Roof, outer side walls and rear wall of a three-port QSFP cage pressed into a board; 100,000 a year, -40 to +85 °C. In mm: x from front edge, y from centre, z from board.

Ports: pitch 19, z 0.7 to 9.5. Plated holes of 1.05: y -28.5, x 12.9, 21.9, 30.9, 39.9, 50.6; y 28.5, x 17.4 to 53.4 every 9; x 61.1, y -27.5, -8.5, 10.5.

Each side wall latches a module at x 17.6 (62.5 N). Modules stop at x 47.5, 10 wide, 1.4 below the roof (60 N). Sink bosses 13.1 wide pass the roof, x 19.7 to 47.35. Partitions at y ±9.5 push 2 mm tongues through it at x 6, 20, 36, 52.

Floor flanges outside the walls have windows, tops z 2.58, at x 12.9, 26.4, 40.2 (-y), 10.3, 26.4, 39.9 (+y). Clips grip roof and rear wall; springs wrap the front edge.

Latches, pins and walls in one piece call for a spring that still bends tightly. I take spring-hard phosphor bronze strip, 0.25 mm, stamped in a progressive die and plated with tin over nickel. Square bends have 0.5 mm inside, or 0.75 mm along the grain.

Thirteen pins with an eye, 1.25 across, squeeze into the 1.05 holes. Each latch is a flap with its free end to the rear, so the 62.5 N runs along it: 167 MPa at the 1.5 mm tip.

The stop is a tab bent from the roof, with round reliefs at its root. At 60 N it sees 504 MPa in bending and 24 MPa in compression, close to the yield of about 550, so it needs a test.

Lugs leaning out of the side walls snap into the floor's windows. Two flaps on the rear wall lock over wedges on the side walls and close the box. Two raised hooks per port take the clip in front, and a notch in the rear wall takes its catch.

CAD program (FreeCAD, mm):

```python
"""Shell."""

from math import cos, hypot, radians, sin, sqrt
import FreeCAD as App
import Part
from FreeCAD import Vector

T = 0.25  # spring-hard phosphor bronze strip
R = 2 * T  # its least inner bend radius
GRAIN_R = 1.5 * R  # for bends along its grain
PLAY = 0.1
BEND, GRAIN_BEND = T + R, T + GRAIN_R
PITCH, PORT_H, LENGTH = 19, 8.8, 61.2
PORTS = (-PITCH, 0, PITCH)
WALL_Y = 1.5 * PITCH
SIDE = WALL_Y + T / 2
BOARD, FLOOR = 2.05, 2.75  # the host board's face; the ports' floor
ROOF = FLOOR + PORT_H
TOP, MID = ROOF + T, FLOOR + PORT_H / 2
WALL_END, STEP_X, REAR_FOOT = 60.4, 56.4, 4.2
ROOF_END = WALL_END - T  # clear of the rear wall's bend
LATCH_ROOT, LATCH_TIP, LATCH_IN = 11.3, 17.6, 0.6
LATCH_W = (2.3, 1.5)  # root, tip; tapered to spread the strain
LATCH_WINDOW = (11.1, 18.8, 2.8)
LATCH_Z = {1: 9.2, -1: 5.7}  # by the way that the flap leans
STOP_X, STOP_W, STOP_H = LATCH_TIP + 29.9, 10, 1.4  # QSFP module stop
WINDOW_X, WINDOW_W = 19.5, 13.2  # roof window
DIMPLE_D, DIMPLE_H, DIMPLES = 1.7, 0.1, ((43.6, 9.5), (43.6, 6.6))
SIGHT_D, SIGHT_AT = 0.8, (48.9, 10.25)
FLAP_X, FLAP_Z, FLAP_GAP = 56.6, (4.4, 8.3, 10.75), 0.03
LOCK_X, LOCK_Z, LOCK_W, LOCK_L, LOCK_RISE = 58.6, 6.6, 1.6, 1.4, 14
LUG_W, LUG_L, LUG_RISE, LUG_TOP = 1.1, 1, 25, 4.6
LUG_X = {-1: (12.9, 26.4, 40.2), 1: (10.3, 26.4, 39.9)}
KEY_X, KEY_L = 3.2, 2.8  # tongue of each side wall in the bottom plate's edge
PIN_PITCH, PIN_W, PIN_L, EYE_W, EYE_L, NECK, SHOULDER = 9, 1.25, 1.9, 0.55, 1.2, 0.6, 2
ROW_A = [12.9 + PIN_PITCH * i for i in range(4)] + [50.6]
ROW_B = [17.4 + PIN_PITCH * i for i in range(5)]
ROWS = {-WALL_Y: ROW_A, WALL_Y: ROW_B}
REAR_PIN_Y = -8.5
TONGUE_X, TONGUE_L, TONGUE_SLOT = (6, 20, 36, 52), 2, 0.4  # tongues through the roof, each over solid wall
TAIL_Z = 5.8
TAIL_H = 2.4
TAIL_SLOT = (-0.2, 0.55)
NOSE_L = 8.9
FINGER = 2.7
NOTCH = 0.25
WIDE, NARROW = 6, 3  # fingers
SPRING_W = {WIDE: 16, NARROW: 7.5}
CATCH_X = 8.2
CATCH = (1.1, 1)
HOOK_X, HOOK_Y, HOOK_W, HOOK_H = (13.05, 14.6), 6.5, 2.5, 0.65  # tip and root of two hooks in the roof
SNAP_W = 3
SNAP_TOP = 6

# Sketch directions: a sketch's x and y run along these two axes
XY = App.Rotation()
XZ = App.Rotation(Vector(1, 0, 0), 90)
YZ = App.Rotation(Vector(1, 1, 1), 120)


def block(centre, size, corner_r=0):
    """A box about its centre, with its edges along z rounded if need be."""
    size = Vector(*size)
    box = Part.makeBox(size.x, size.y, size.z, Vector(*centre) - size * 0.5)
    if corner_r:
        box = box.makeFillet(corner_r, [edge for edge in box.Edges if edge.BoundBox.ZLength > size.z / 2])
    return box


def prism(points, way):
    """A polygon, extruded."""
    return Part.Face(Part.makePolygon([*points, points[0]])).extrude(way)


def strip(plane, width, *path, r=R):
    """Bent sheet, centred on the plane, along a middle line of corners (u, v) or (u, v, inner radius); r = 0 is sharp."""
    edges = []
    stops = []  # in pairs: where a straight ends and where the next one starts
    # Out along one face of the sheet and back along the other
    for line in (path, path[::-1]):
        points = [Vector(p[0], p[1], -width / 2) for p in line]
        ways = [(b - a).normalize() for a, b in zip(points, points[1:])]
        left = [Vector(-way.y, way.x, 0) * (T / 2) for way in ways]
        first, last = points[0] + left[0], points[-1] + left[-1]
        stops += [first, first]
        for i in range(1, len(ways)):
            inner, cosine = (*line[i], r)[2], ways[i - 1].dot(ways[i])
            if inner:
                reach = (inner + T / 2) * sqrt((1 - cosine) / (1 + cosine))
                start = points[i] + left[i - 1] - ways[i - 1] * reach
                end = points[i] + left[i] + ways[i] * reach
                inward = (ways[i] - ways[i - 1]).normalize()
                centre = points[i] + inward * hypot(reach, inner + T / 2)
                middle = centre - inward * (start - centre).Length
                edges.append(Part.Arc(start, middle, end).toShape())
                stops += [start, end]
            else:
                corner = points[i] + (left[i - 1] + left[i]) * (1 / (1 + cosine))
                stops += [corner, corner]
        stops += [last, last]
    edges += [Part.LineSegment(a, b).toShape() for a, b in zip(stops[1::2], stops[2::2] + stops[:1])]
    sheet = Part.Face(Part.Wire(Part.sortEdges(edges)[0])).extrude(Vector(0, 0, width))
    sheet.Placement = plane
    return sheet


def form_lance(body, root, along, out, w, l, rise):
    """Cuts a tab on three sides and raises it: its place (on the sheet's middle plane) and sizes."""
    along, out = Vector(*along), Vector(*out)
    plane = App.Placement(Vector(*root), App.Rotation(along, out, along.cross(out)))
    tip = (l * cos(radians(rise)), l * sin(radians(rise)))
    body = body.cut(strip(plane, w + 0.02, (0, 0), (l, 0)))
    return body.fuse(strip(plane, w, (-T, 0), (0, 0), tip, r=0))


def pins(plane, places, top, shoulder=SHOULDER):
    """Eye-of-the-needle pins with their tips at these places along the plane's x axis."""
    side = [(NECK / 2, PIN_L / 2), (NECK / 2, BOARD), (shoulder / 2, BOARD), (shoulder / 2, top)]
    halves = []
    for x in places:
        stem = [Vector(x + u, v, 0) for u, v in side] + [Vector(x - u, v, 0) for u, v in side[::-1]]
        middle = Vector(x, PIN_L / 2, 0)
        needle, eye = [
            Part.Face(Part.Wire(
                Part.Ellipse(middle + Vector(0, l / 2, 0), middle - Vector(w / 2, 0, 0), middle).toShape()
            ))
            for w, l in ((PIN_W, PIN_L), (EYE_W, EYE_L))
        ]
        # Each way from the sheet's middle plane
        for way in (Vector(0, 0, T / 2), Vector(0, 0, -T / 2)):
            halves.append(prism(stem, way).fuse(needle.extrude(way)).cut(eye.extrude(way * 2)))
    row = halves[0].multiFuse(halves[1:]).removeSplitter()
    row.Placement = plane
    return row


def spring_seat(plane, fingers, depth):
    """The notch in a front edge that takes a spring, and the windows for its tails."""
    corner_r = 0.15
    seat = Part.makeCompound(
        [block((0, 0, 0), (2 * NOTCH, SPRING_W[fingers] + 2 * PLAY, 2 * depth))]
        + [
            block((CATCH_X + CATCH[0] / 2, FINGER * (i - (fingers - 1) / 2), 0), (*CATCH, 2 * depth), corner_r)
            for i in range(fingers)
        ]
    )
    seat.Placement = plane
    return seat


def wall(outline, places, lean):
    """An upright wall about y = 0 with its pins and latch flap."""
    x0, x1, high = LATCH_WINDOW
    z, corner_r = LATCH_Z[lean], 0.12
    window = block(((x0 + x1) / 2, z, 0), (x1 - x0, high, 2 * T), corner_r)
    window.Placement = App.Placement(Vector(), XZ)
    half = [(x0, LATCH_W[0] / 2), (LATCH_ROOT + T, LATCH_W[0] / 2), (LATCH_TIP + T, LATCH_W[1] / 2)]
    taper = prism(
        [Vector(u, -2, z - v) for u, v in half] + [Vector(u, -2, z + v) for u, v in half[::-1]], Vector(0, 4, 0)
    )
    latch = strip(
        App.Placement(Vector(0, 0, z), XY), LATCH_W[0],
        (x0, 0), (LATCH_ROOT, 0, 1), (LATCH_TIP, lean * LATCH_IN),
    ).common(taper)
    return (
        prism([Vector(u, -T / 2, v) for u, v in outline], Vector(0, T, 0))
        .fuse(pins(App.Placement(Vector(), XZ), places, FLOOR + R))
        .cut(window)
        .fuse(latch)
        .removeSplitter()
    )


eave, rear, flap_y = TOP - BEND, LENGTH - T / 2, SIDE + FLAP_GAP + T / 2
corner, roof, (tip, root) = flap_y - T / 2 - R, TOP - T / 2, HOOK_X
hooks = [y + s * HOOK_Y for y in PORTS for s in (-1, 1)]
outline = [(0, FLOOR), (KEY_X - KEY_L / 2, FLOOR), (KEY_X - KEY_L / 2, FLOOR - T), (KEY_X + KEY_L / 2, FLOOR - T),
           (KEY_X + KEY_L / 2, FLOOR), (NOSE_L - T, FLOOR), (NOSE_L, FLOOR + R), (STEP_X, FLOOR + R),
           (STEP_X + 0.8, REAR_FOOT), (WALL_END, REAR_FOOT), (WALL_END, eave - T), (ROOF_END, eave), (0, eave)]

# Roof and side walls
shell = strip(
    App.Placement(Vector(ROOF_END / 2, 0, 0), YZ), ROOF_END,
    (-WALL_Y, eave - T), (-WALL_Y, roof), (WALL_Y, roof), (WALL_Y, eave - T),
)
for s in (-1, 1):
    shell = shell.fuse(wall(outline, ROWS[s * WALL_Y], -s).translated(Vector(0, s * WALL_Y, 0)))
shell = shell.cut(
    Part.makeCylinder(SIGHT_D / 2, 4 * SIDE, Vector(SIGHT_AT[0], -2 * SIDE, SIGHT_AT[1]), Vector(0, 1, 0))
)
shell = shell.cut(spring_seat(App.Placement(Vector(0, 0, MID), XZ), NARROW, 2 * SIDE))

# Rear wall with a pin for each port, and slots for the partitions and the clips' catches
shell = shell.fuse(
    strip(
        App.Placement(Vector(), XZ), 2 * (SIDE - 2 * BEND),
        (ROOF_END - T, roof), (rear, roof, GRAIN_R), (rear, FLAP_Z[2] - T),
    )
)
rear_wall = Part.makeBox(T, 2 * corner, FLAP_Z[2] - REAR_FOOT, Vector(rear - T / 2, -corner, REAR_FOOT))
for y in PORTS:
    rear_wall = rear_wall.cut(block((rear, y, REAR_FOOT), (2 * T, SNAP_W + 0.6, 2 * (SNAP_TOP - REAR_FOOT))))
for s in (-1, 1):
    rear_wall = rear_wall.cut(
        Part.makeBox(
            2 * T, TAIL_SLOT[1] - TAIL_SLOT[0], TAIL_Z + TAIL_H / 2 + 0.25 - REAR_FOOT,
            Vector(rear - T, s * PITCH / 2 + TAIL_SLOT[0], REAR_FOOT),
        )
    )
rear_pins = pins(App.Placement(Vector(rear, 0, 0), YZ), [y + REAR_PIN_Y for y in PORTS], REAR_FOOT, shoulder=0.9)
shell = shell.fuse(rear_wall.fuse(rear_pins))

# Flaps that lock the rear wall to the side walls
flap_outline = prism(
    [Vector(FLAP_X, 0, FLAP_Z[0]), Vector(LENGTH, 0, FLAP_Z[0]), Vector(LENGTH, 0, FLAP_Z[2]),
     Vector(WALL_END, 0, FLAP_Z[2]), Vector(FLAP_X, 0, FLAP_Z[1])],
    Vector(0, 2 * SIDE, 0),
).cut(
    Part.makeBox(
        LENGTH - LOCK_X + 0.05, 2 * SIDE, LOCK_W + 0.4, Vector(LOCK_X - 0.05, 0, LOCK_Z - LOCK_W / 2 - 0.2)
    )
)
flap = strip(
    App.Placement(Vector(0, 0, MID), XY), PORT_H, (FLAP_X, flap_y), (rear, flap_y), (rear, corner - T)
).common(flap_outline)
shell = shell.fuse(flap).fuse(flap.mirror(Vector(), Vector(0, 1, 0))).removeSplitter()

# Roof: spring seats, sink windows, slots for the partitions, module stops with round reliefs, hooks for the clips
window_end, relief_r = STOP_X + GRAIN_BEND, (WINDOW_W - STOP_W) / 4
relief_y = (WINDOW_W + STOP_W) / 4
a, b, c, d, e, f, g, h = [
    Vector(x, y, roof - T)
    for x, y in (
        (WINDOW_X, -WINDOW_W / 2),
        (window_end, -WINDOW_W / 2),
        (window_end + relief_r, -relief_y),
        (window_end, -STOP_W / 2),
        (window_end, STOP_W / 2),
        (window_end + relief_r, relief_y),
        (window_end, WINDOW_W / 2),
        (WINDOW_X, WINDOW_W / 2),
    )
]
window = Part.Face(Part.Wire([
    Part.LineSegment(a, b).toShape(),
    Part.Arc(b, c, d).toShape(),
    Part.LineSegment(d, e).toShape(),
    Part.Arc(e, f, g).toShape(),
    Part.LineSegment(g, h).toShape(),
    Part.LineSegment(h, a).toShape(),
])).extrude(Vector(0, 0, 2 * T))
seat = spring_seat(App.Placement(Vector(0, 0, roof), XY), WIDE, T)
for y in PORTS:
    shell = shell.cut(window.translated(Vector(0, y, 0))).cut(seat.translated(Vector(0, y, 0)))
slots = Part.makeCompound([
    block((x, s * PITCH / 2, roof), (TONGUE_L + 0.4, TONGUE_SLOT, 2 * T)) for x in TONGUE_X for s in (-1, 1)
])
hook_windows = Part.makeCompound([
    block(((tip + root) / 2, y, roof), (root - tip + 4 * T, HOOK_W + 2 * T, 2 * T)) for y in hooks
])
shell = shell.cut(slots).cut(hook_windows)
hook = strip(
    App.Placement(Vector(), XZ), HOOK_W,
    (root + 2 * T, roof), (root, roof), (root - HOOK_H, roof + HOOK_H), (tip, roof + HOOK_H),
)
for y in hooks:
    shell = shell.fuse(hook.translated(Vector(0, y, 0)))
stop = strip(
    App.Placement(Vector(), XZ), STOP_W,
    (STOP_X + 2 * BEND, roof), (STOP_X + T / 2, roof, GRAIN_R), (STOP_X + T / 2, ROOF - STOP_H),
)
for y in PORTS:
    shell = shell.fuse(stop.translated(Vector(0, y, 0)))

# Lugs, locks and dimples of the side walls
lug_rise = radians(LUG_RISE)
lug_root = LUG_TOP - LUG_L * cos(lug_rise) - T / 2 * sin(lug_rise)
for s in (-1, 1):
    for x in LUG_X[s]:
        shell = form_lance(shell, (x, s * WALL_Y, lug_root), (0, 0, 1), (0, s, 0), LUG_W, LUG_L, LUG_RISE)
    shell = form_lance(
        shell, (LOCK_X + LOCK_L, s * WALL_Y, LOCK_Z), (-1, 0, 0), (0, s, 0), LOCK_W, LOCK_L, LOCK_RISE
    )
    bosses, hollows = [
        Part.makeCompound([
            Part.makeCylinder(DIMPLE_D / 2, 2 * DIMPLE_H, Vector(x, s * y - DIMPLE_H, z), Vector(0, 1, 0))
            for x, z in DIMPLES
        ])
        for y in (WALL_Y - T / 2, WALL_Y + T / 2)
    ]
    shell = shell.fuse(bosses).cut(hollows)

result = shell.removeSplitter()
Part.show(result)
```
